This frame carries every unit of a small two-wheeled teaching car. Datum in mm: centreline x, y rearward from the front face, z from the floor.
- Gearmotors, 18.8 thick, inside both flanks: shaft at y 92, z 34 in an 8 mm ring; two M3 × 25 screws 20.5 ahead, 17.5 apart, heads outside the flank, nuts inside; 4 mm peg 11 ahead; latch 3.8 long, 5.8 high and 1 proud, 32.2 ahead. Tyres begin at x ±49.
- Controller posts, M4, on top at z 52.5: x ±28.5, y 49 and 114.
- Sensor and caster screws, M4: x ±17, y 22.
- Battery holder below, 41 wide: M3 at x ±12, y 62.5 and 102.5.
- Line sensor under z 16.3: M3 at x ±16, y 7.5; its plug rises at x −28, y 11.
- Caster: sweeps 22 round y 27.5, below z 15.5.
- Leads pass upwards near y 28.

Total load is 8 N. The car balances at 37° nose-up and must not get there. Dry classrooms; 3,000 a year.

All these faces lie on a top, two flanks and a nose, so one folded sheet can hold them. At 3,000 a year a die does not pay. I laser-cut 1.5 mm 5052-H32, make five bends, tumble it and powder-coat it.

The deck is 92 mm wide, which keeps the flanks 3 mm inside the tyres. Between them, 89 mm less two motors leaves 51.4 mm. The motor screws end 25 − 1.5 − 18.8 = 4.7 mm beyond each motor, which leaves 42 mm for the 41 mm holder, or 0.5 mm a side; longer screws would hit it.

The nose slopes down at 45° to a front wall, then folds back into a lip at z 16.3 for the line sensor. The lip ends at y 12.5, above the caster's sweep, and its right side is cut back for the plug.

The battery and line sensor screw into tapped M3 holes, three turns deep, which is enough for parts of about 1 N. Two slots of 6.4 × 20 mm pass the leads.

Each flank ends in a tail 18 mm above the floor. It touches at about 28°, before the balance point.

The part in CadQuery (millimetres):

```python
"""Chassis."""

from math import cos, radians, sin, tan
import cadquery as cq

SIDES = (1, -1)  # left, right
GRID = 8
M3 = 3
M4 = 4
M3_CLEAR, M4_CLEAR = 3.4, 4.3
WHEEL_R = 34
AXLE_Y = 92
SHEET, BEND_R = 1.5, 1.5
BEND_OUT = BEND_R + SHEET
DECK_Z, CHASSIS_W, DECK_END = 52.5, 92, 136
NOSE_SLOPE, NOSE_ANGLE, NOSE_Z, LIP_Y = 14, 45, 16.3, 3.8
NOSE_W = CHASSIS_W - 2 * BEND_OUT
KNEE_Z = DECK_Z - NOSE_SLOPE
SIDE_Z, SIDE_FRONT, SIDE_KNEE_Z, SIDE_BEND_Y, SIDE_CORNER = 21, -6.5, 37.5, 16.5, 3
SIDE_TOP = DECK_Z - BEND_OUT  # the cheek ends at the bend's tangent
SKID_Z, SKID_L, SKID_RAMP = 18, 8, 12  # meets the floor before the car can rear past its balance
LIP_END, LIP_NOTCH = 12.5, (-21, 6.8)  # carries the line sensor
FRONT_HOLE_Z = 32
FRONT_HOLES = [(4 * GRID, FRONT_HOLE_Z), (4 * GRID, FRONT_HOLE_Z - GRID)]
SLOPE_HOLE_XS, SLOPE_HOLE_UP = (3 * GRID, 4 * GRID), 9.6  # up the slope from the knee
SIDE_HOLES = [(16.8, 35), (16.8, 35 - GRID)]
H_CENTRE, H_SPAN, H_HEIGHT, H_STROKE = (39.4, 36.3), 13.4, 20, 3
LATCH_WINDOW = (4.4, 6.4)
DECK_HOLES = [(20, 58), (36, 66), (20, 114), (36, 122)]
DECK_SLOT_AT, DECK_SLOT = (34.5, 28.3), (6.4, 20)
DECK_WINDOW_AT, DECK_WINDOW = (24.7, 89.2), (19.2, 35.6)
POST_X = 28.5
POST_YS = (49, 114)
BRACKET_Y = 13
FOOT_HOLE = (17, 9)
LINE_HOLE = (16, 7.5)
SHAFT_RING_D = 8
MOTOR_HOLE_X = 20.5
MOTOR_HOLE_SPAN = 17.5
MOTOR_PEG_X = 11
MOTOR_LATCH_X = 32.2
BOX_SCREWS = (24, 40)
BOX_SCREWS_Y = 82.5


def both(points):
    """The points and their mirror images across x = 0."""
    return [(s * p[0], *p[1:]) for p in points for s in SIDES]


def corners(body, points):
    """The body's edges along x at the points in y and z."""
    edges = body.edges("|X")
    return body.newObject([edges.edges(cq.selectors.NearestToPointSelector((0, *p))).val() for p in points])


def side_wall():
    """A side wall below its bend."""
    plane = cq.Plane.named("YZ", (CHASSIS_W / 2 - SHEET, 0, 0))
    top_front = SIDE_FRONT + (SIDE_TOP - SIDE_KNEE_Z) / tan(radians(NOSE_ANGLE))
    low = [(SIDE_FRONT, SIDE_KNEE_Z), (SIDE_FRONT, SIDE_Z), (DECK_END - SKID_L - SKID_RAMP, SIDE_Z), (DECK_END - SKID_L, SKID_Z), (DECK_END, SKID_Z)]
    wall = (
        cq.Workplane(plane)
        .polyline([(top_front, SIDE_TOP), *low, (DECK_END, SIDE_TOP)])
        .close()
        .extrude(SHEET)
        .edges("|X and (not (>Y and >Z))")
        .fillet(SIDE_CORNER)
    )
    holes = (
        cq.Workplane(plane)
        .pushPoints([*SIDE_HOLES, (AXLE_Y - MOTOR_PEG_X, WHEEL_R)])
        .circle(M4_CLEAR / 2)
        .extrude(SHEET)
    )
    h_bar = cq.Workplane(plane).pushPoints([H_CENTRE]).rect(H_SPAN, H_STROKE).extrude(SHEET)
    h_slot = (
        cq.Workplane(plane)
        .pushPoints([(H_CENTRE[0] + s * H_SPAN / 2, H_CENTRE[1]) for s in SIDES])
        .slot2D(H_HEIGHT, H_STROKE, 90)
        .extrude(SHEET)
        .union(h_bar)
        .edges("|X")
        .filter(lambda e: abs(e.Center().z - H_CENTRE[1]) < H_STROKE)
        .fillet(1)
    )
    latch_window = (
        cq.Workplane(plane)
        .pushPoints([(AXLE_Y - MOTOR_LATCH_X, WHEEL_R)])
        .rect(*LATCH_WINDOW)
        .extrude(SHEET)
        .edges("|X")
        .fillet(0.4)
    )
    shaft_hole = cq.Workplane(plane).pushPoints([(AXLE_Y, WHEEL_R)]).circle(SHAFT_RING_D / 2 + 0.25).extrude(SHEET)
    motor_holes = (
        cq.Workplane(plane)
        .pushPoints([(AXLE_Y - MOTOR_HOLE_X, WHEEL_R + s * MOTOR_HOLE_SPAN / 2) for s in SIDES])
        .circle(M3_CLEAR / 2)
        .extrude(SHEET)
    )
    return wall.cut(holes).cut(h_slot).cut(latch_window).cut(shaft_hole).cut(motor_holes)


BOX_SCREW_PLACES = both([(BOX_SCREWS[0] / 2, BOX_SCREWS_Y + s * BOX_SCREWS[1] / 2) for s in SIDES])
FOOT_SCREW_PLACES = both([(FOOT_HOLE[0], BRACKET_Y + FOOT_HOLE[1])])
FRONT_MODULE_HOLES = both([(GRID, FRONT_HOLE_Z)])


def holes(plane, points, diameter):
    """Cutters through the sheet below the plane."""
    return cq.Workplane(plane).pushPoints(points).circle(diameter / 2).extrude(-SHEET)


def windows(plane, points, size, radius):
    return cq.Workplane(plane).pushPoints(points).rect(*size).extrude(-SHEET).edges("|Z").fillet(radius)


def nose_lip(tapped=M3):
    """The nose's lip, from the end of its bend. The right side is cut back for the line sensor's plug."""
    def flank(s, y):  # at 45 degrees from the lip's end
        return s * (NOSE_W / 2 + LIP_Y - y), y

    rear = [flank(1, LIP_END), (LIP_NOTCH[0], LIP_END), LIP_NOTCH, flank(-1, LIP_NOTCH[1])]
    lip = (
        cq.Workplane("XY", origin=(0, 0, NOSE_Z))
        .polyline([(NOSE_W / 2, BEND_OUT), flank(1, LIP_Y), *rear, flank(-1, LIP_Y), (-NOSE_W / 2, BEND_OUT)])
        .close()
        .extrude(SHEET)
        .edges("|Z")
        .filter(lambda e: e.Center().y > LIP_Y + 1)
        .fillet(2)
    )
    return lip.cut(holes(cq.Plane.named("XY", (0, 0, NOSE_Z + SHEET)), both([LINE_HOLE]), tapped))


def side_bend():
    """The quarter bend between the deck and a side wall."""
    c = cos(radians(45))
    return (
        cq.Workplane("XZ", origin=(NOSE_W / 2, DECK_END, SIDE_TOP))
        .moveTo(BEND_OUT, 0)
        .threePointArc((BEND_OUT * c, BEND_OUT * c), (0, BEND_OUT))
        .lineTo(0, BEND_R)
        .threePointArc((BEND_R * c, BEND_R * c), (BEND_R, 0))
        .close()
        .extrude(DECK_END - SIDE_BEND_Y)
    )


# deck, slope and front wall
inside = SHEET * tan(radians(NOSE_ANGLE / 2))
outer = [(NOSE_SLOPE, DECK_Z), (0, KNEE_Z), (0, NOSE_Z)]
inner = [(SHEET, NOSE_Z + SHEET), (SHEET, KNEE_Z - inside), (NOSE_SLOPE + inside, DECK_Z - SHEET)]
chassis = (
    cq.Workplane("YZ", origin=(-NOSE_W / 2, 0, 0))
    .polyline([(DECK_END, DECK_Z), *outer, (LIP_Y, NOSE_Z), (LIP_Y, NOSE_Z + SHEET), *inner, (DECK_END, DECK_Z - SHEET)])
    .close()
    .extrude(NOSE_W)
)
chassis = corners(chassis, outer).fillet(BEND_OUT)
chassis = corners(chassis, inner).fillet(BEND_R)
chassis = chassis.union(nose_lip())

side = side_wall().union(side_bend())
chassis = chassis.union(side).union(side.mirror("YZ"))

deck = cq.Plane.named("XY", (0, 0, DECK_Z))
chassis = (
    chassis
    .cut(holes(deck, both(DECK_HOLES + [(POST_X, y) for y in POST_YS]) + FOOT_SCREW_PLACES, M4_CLEAR))
    .cut(windows(deck, both([DECK_SLOT_AT]), DECK_SLOT, 1.5))
    .cut(windows(deck, both([DECK_WINDOW_AT]), DECK_WINDOW, 2))
    .cut(holes(deck, BOX_SCREW_PLACES, M3))
)

front = cq.Plane.named("XZ")
chassis = chassis.cut(holes(front, both(FRONT_HOLES), M4_CLEAR)).cut(holes(front, FRONT_MODULE_HOLES, M4))

# in x and the way up the slope from the knee
slope = cq.Plane(origin=(0, 0, KNEE_Z), xDir=(1, 0, 0), normal=(0, -sin(radians(NOSE_ANGLE)), cos(radians(NOSE_ANGLE))))
chassis = chassis.cut(holes(slope, both([(x, SLOPE_HOLE_UP) for x in SLOPE_HOLE_XS]), M4_CLEAR))

result = chassis
```
